This arm carries cables behind a sliding rack server, between a link at its rail end and an elbow at the other. Measure from the link pin's axis at mid-height, x toward the elbow and y toward a twin arm that folds parallel, mirrored about y = 6.3 mm. The link pin is 4.5 mm, with a grip of 28.5 mm; the link's eye is 9.2 mm across and 25.7 mm high, and turns past 90 degrees. The elbow pin is 3 mm, at x = 357, y = −20.5, between ears 26.1 mm apart. Clips seat on an outer face at y = −0.5, in five places from x = 79.5 at 46.5 mm pitch. Each has two hooks, 6.7 to 11.2 mm above and below mid-height, that enter and slide 7 mm toward the elbow, and a 5 mm snap tongue between them. The load is 2.5 N·m in the vertical plane at the rail end. We need 50,000 a year.

The arm must be stiff vertically yet thin enough to fold beside its twin. A channel does both: 28.5 mm high with 4.5 mm flanges, pressed from 1.21 mm DC01 and zinc-plated. Its flanges end 2.3 mm short of the mirror plane. At the clip slots 2.5 N·m gives only about 14 MPa.

At the rail end the flanges become ears for the link pin. The web stands 5 mm further out there and stops 3.1 mm past the pin, so its inner corner is 5.3 mm from the axis and the 4.6 mm radius eye turns freely.

Two opposed 75 mm curves carry the other end out to the elbow pin. These gentle radii spare the flanges, which must stretch or shrink there. The web runs on as a tab, curled 300 degrees round the pin with a 3.2 mm bore.

Each clip place has two stepped slots, 4.9 mm high to let a hook in and 2 mm to hold it, and a 15 × 6 mm window for the tongue. Four plain slots take cable ties.

CAD program (FreeCAD, mm):

```python
"""Front arm."""

from math import copysign, cos, radians, sin, sqrt

import FreeCAD as App
import Part
from FreeCAD import Vector

T = 1.21
BEND_R = 0.8
PLAY, END_PLAY = 0.2, 0.2  # of a pivot: across its pin, along it
EAR_PLAY = 0.05
PIN_D = 3
HEAVY_D = 4.5
ARM_L, ARM_H, FLANGE = 357, 28.5, 4.5
ARM_Y, ARM_PIN_Y, ARM_EAR = 6.8, 6.3, 4  # outer face, pin, ear
WEB_X = 3.1  # the web ends here, so that a link's eye lies flat on the ear, clear of the bends
EAR_BLEND = 3
STEP, STEP_X, STEP_R, STEP_A = 5, 18.5, 8, 30
FLARE_R, FLARE_A, FLARE_BACK, NECK = 75, 32, 24, 5.3
KNUCKLE_H, KNUCKLE_A = ARM_H - 2 * T - 2 * END_PLAY, 300
STATION_X, STATION_PITCH, STATIONS = 79.5, 46.5, 5  # places for clips
KEY_END, KEY_L, KEY_ENTRY = -5, 6, 9  # stepped slots, from the middle of a station
KEY_Z, KEY_W, KEY_ENTRY_W = 6.6, 2, 4.9
WINDOW_X, WINDOW_L, WINDOW_H = -4.7, 15, 6
TIE_X, TIE_L, TIE_W, TIE_Z = (40, 322.5), 15, 2, 8.8  # slots for cable ties


def arc(radius, heading, new_heading):
    """The way from start to end of an arc that turns from one heading to another."""
    r = copysign(radius, new_heading - heading)
    a, b = radians(heading), radians(new_heading)
    return Vector(r * (sin(b) - sin(a)), r * (cos(a) - cos(b)), 0)


def arc_edge(start, radius, heading, new_heading):
    """The edge of such an arc."""
    middle = start + arc(radius, heading, (heading + new_heading) / 2)
    return Part.Arc(start, middle, start + arc(radius, heading, new_heading)).toShape()


def curl(radius, angle):
    """A point of the knuckle, from the start of the neck."""
    a = radians(angle)
    return Vector(NECK + radius * sin(a), KNUCKLE_R - radius * cos(a), 0)


def section_bend(radius, side):
    """A bend of the arm's section, from flange to web."""
    z = side * (ARM_H / 2 - outer_r)
    d = radius * sqrt(0.5)
    return Part.Arc(
        Vector(0, outer_r, z + side * radius),
        Vector(0, outer_r - d, z + side * d),
        Vector(0, outer_r - radius, z),
    ).toShape()


def slot(x, z, length, width):
    """A cutter through the web, centred on x and z."""
    return Part.makeBox(length, 2 * ARM_H, width, Vector(x - length / 2, -ARM_H, z - width / 2))


KNUCKLE_R = (PIN_D + PLAY) / 2 + T
FACE_Y, NECK_A = ARM_PIN_Y - ARM_Y, FLARE_BACK - FLARE_A
NECK_DIR = (cos(radians(NECK_A)), sin(radians(NECK_A)))
STEP_SLOPE = (STEP - 2 * STEP_R * (1 - cos(radians(STEP_A)))) / sin(radians(STEP_A))
FLARE_OUT = arc(FLARE_R, 0, -FLARE_A)
FLARE_IN = arc(FLARE_R, -FLARE_A, NECK_A)
ARM_START = Vector(-ARM_EAR, FACE_Y - STEP, 0)
NECK_X = ARM_L - NECK * NECK_DIR[0] + KNUCKLE_R * NECK_DIR[1]
NECK_Y = FACE_Y + FLARE_OUT.y + FLARE_IN.y
FLARE_X = NECK_X - FLARE_OUT.x - FLARE_IN.x
STATION_XS = [STATION_X + k * STATION_PITCH for k in range(STATIONS)]

# The arm's section, run along its outer face, with the flanges on the left
step_start = Vector(STEP_X, ARM_START.y, 0)
slope_start = step_start + arc(STEP_R, 0, STEP_A)
slope_end = slope_start + Vector(cos(radians(STEP_A)), sin(radians(STEP_A)), 0) * STEP_SLOPE
step_end = slope_end + arc(STEP_R, STEP_A, 0)
flare_start = Vector(FLARE_X, FACE_Y, 0)
path = Part.Wire([
    Part.makeLine(ARM_START, step_start),
    arc_edge(step_start, STEP_R, 0, STEP_A),
    Part.makeLine(slope_start, slope_end),
    arc_edge(slope_end, STEP_R, STEP_A, 0),
    Part.makeLine(step_end, flare_start),
    arc_edge(flare_start, FLARE_R, 0, -FLARE_A),
    arc_edge(flare_start + FLARE_OUT, FLARE_R, -FLARE_A, NECK_A),
])
outer_r = BEND_R + T
section = Part.Wire([
    section_bend(outer_r, 1),
    Part.makeLine(Vector(0, 0, ARM_H / 2 - outer_r), Vector(0, 0, outer_r - ARM_H / 2)),
    section_bend(outer_r, -1),
    Part.makePolygon([
        Vector(0, outer_r, -ARM_H / 2),
        Vector(0, FLANGE, -ARM_H / 2),
        Vector(0, FLANGE, T - ARM_H / 2),
        Vector(0, outer_r, T - ARM_H / 2),
    ]),
    section_bend(BEND_R, -1),
    Part.makeLine(Vector(0, T, outer_r - ARM_H / 2), Vector(0, T, ARM_H / 2 - outer_r)),
    section_bend(BEND_R, 1),
    Part.makePolygon([
        Vector(0, outer_r, ARM_H / 2 - T),
        Vector(0, FLANGE, ARM_H / 2 - T),
        Vector(0, FLANGE, ARM_H / 2),
        Vector(0, outer_r, ARM_H / 2),
    ]),
])
section.translate(ARM_START)
arm = path.makePipeShell([section], True, False)

# ears
ear_mid = ARM_EAR * sqrt(0.5)
ear_outline = Part.Wire([
    Part.makePolygon([
        Vector(0, ARM_EAR, 0),
        Vector(3.5, ARM_EAR, 0),
        Vector(9, -1.1, 0),
        Vector(9, -2, 0),
        Vector(-ARM_EAR, -2, 0),
        Vector(-ARM_EAR, 0, 0),
    ]),
    Part.Arc(Vector(-ARM_EAR, 0, 0), Vector(-ear_mid, ear_mid, 0), Vector(0, ARM_EAR, 0)).toShape(),
])
ear = Part.Face(ear_outline).extrude(Vector(0, 0, T))
ears = [ear.translated(Vector(0, 0, z)) for z in (ARM_H / 2 - T, -ARM_H / 2)]
arm = arm.multiFuse(ears).removeSplitter()

# their corners and holes
blend = EAR_BLEND * (1 - sqrt(0.5))
corner_outline = Part.Wire([
    Part.makePolygon([Vector(EAR_BLEND, 0, 0), Vector(0, 0, 0), Vector(0, EAR_BLEND, 0)]),
    Part.Arc(Vector(0, EAR_BLEND, 0), Vector(blend, blend, 0), Vector(EAR_BLEND, 0, 0)).toShape(),
])
corner = Part.Face(corner_outline).extrude(Vector(0, 0, 2 * ARM_H))
corner.translate(ARM_START - Vector(0, 0, ARM_H))
hole = Part.makeCylinder((HEAVY_D + EAR_PLAY) / 2, 2 * ARM_H, Vector(0, 0, -ARM_H))
web_end = Part.makeBox(
    4 * ARM_EAR, 4 * ARM_EAR, ARM_H - 2 * T, Vector(WEB_X - 4 * ARM_EAR, -2 * ARM_EAR, T - ARM_H / 2)
)
arm = arm.cut(corner).cut(hole).cut(web_end)

# The tab at the arm's elbow end, and the knuckle that is formed from it
tab_outline = Part.Wire([
    Part.makePolygon([Vector(NECK, T, 0), Vector(0, T, 0), Vector(0, 0, 0), Vector(NECK, 0, 0)]),
    Part.Arc(Vector(NECK, 0, 0), curl(KNUCKLE_R, KNUCKLE_A / 2), curl(KNUCKLE_R, KNUCKLE_A)).toShape(),
    Part.makeLine(curl(KNUCKLE_R, KNUCKLE_A), curl(KNUCKLE_R - T, KNUCKLE_A)),
    Part.Arc(
        curl(KNUCKLE_R - T, KNUCKLE_A), curl(KNUCKLE_R - T, KNUCKLE_A / 2), Vector(NECK, T, 0)
    ).toShape(),
])
tab = Part.Face(tab_outline).extrude(Vector(0, 0, KNUCKLE_H))
tab.Placement = App.Placement(
    Vector(NECK_X, NECK_Y, -KNUCKLE_H / 2), App.Rotation(Vector(0, 0, 1), NECK_A)
)
arm = arm.fuse(tab)

# The two stepped slots and the window that hold a clip, at each station
key_x = KEY_END - (KEY_L + KEY_ENTRY) / 2
entry_x = KEY_END - KEY_L - KEY_ENTRY / 2
slots = []
for x in STATION_XS:
    for side in (1, -1):
        slots.append(slot(x + key_x, side * (KEY_Z + KEY_W / 2), KEY_L + KEY_ENTRY, KEY_W))
        slots.append(slot(x + entry_x, side * (KEY_Z + KEY_ENTRY_W / 2), KEY_ENTRY, KEY_ENTRY_W))
    slots.append(slot(x + WINDOW_X + WINDOW_L / 2, 0, WINDOW_L, WINDOW_H))
for x in TIE_X:
    for side in (1, -1):
        slots.append(slot(x, side * TIE_Z, TIE_L, TIE_W))

result = arm.cut(slots[0].multiFuse(slots[1:])).removeSplitter()
Part.show(result)
```
